One shaft carries the drive of a walking toy from the gearbox in its middle to a pinion on each side.

From the centre: the output gear has a hexagonal bore, 2.92 mm across flats over its middle 3 mm and opening to 3.2 mm at both ends. The side pinions are centred at ±46.5 mm. They have blind hexagonal bores, 3.03 mm across flats, which begin at ±40 and end at ±51.7.

Both sides must stay in step, so twist matters. The shaft turns at 135 rpm with about 20 N mm, and 58 when stalled, which may all go to one side. Children slide the pinions on and off by hand, so it must be safe to touch and must not rust in their fingers. 20,000 a year.

Since all three bores are hexagonal, bright-drawn 3 mm hexagon bar needs no machining along its length. I saw it to 102 mm. Its ends then stop 0.7 mm short of each blind floor, so it can't jam between the pinions, yet can't escape.

Twist rules out plastic. In steel, even counting only the 3 mm round inside the hexagon, 58 N mm over 46 mm turns one end by 0.24°. A plastic bar, about a hundred times softer in shear, would wind up by more than 20°.

The stress is 11 MPa, so plain S235 is strong enough. I specify an unleaded grade because children handle it, and nickel plating against rust.

The bar is 0.08 mm over the output gear's bore, which grips it. It slides in the pinions' 3.03 mm. Both ends get a 45° chamfer, 0.5 mm at the corners, to find the holes and spare fingers.

CAD program (CadQuery, mm):

```python
"""Cross shaft."""

import math
import cadquery as cq

SHAFT_AF = 3
SHAFT_L = 102


def turned(*profile):
    """Revolves (diameter, z) points about z."""
    points = [(0, profile[0][1]), *((d / 2, z) for d, z in profile), (0, profile[-1][1])]
    return cq.Workplane("XZ").polyline(points).close().revolve(360, (0, 0, 0), (0, 1, 0))


corners = SHAFT_AF * 2 / math.sqrt(3)
shaft = (
    cq.Workplane("XY")
    .polygon(6, corners)
    .extrude(SHAFT_L / 2, both=True)
    .intersect(
        turned(
            (corners - 1, -SHAFT_L / 2),
            (corners + 1, 1 - SHAFT_L / 2),
            (corners + 1, SHAFT_L / 2 - 1),
            (corners - 1, SHAFT_L / 2),
        )
    )
)

result = shaft
```
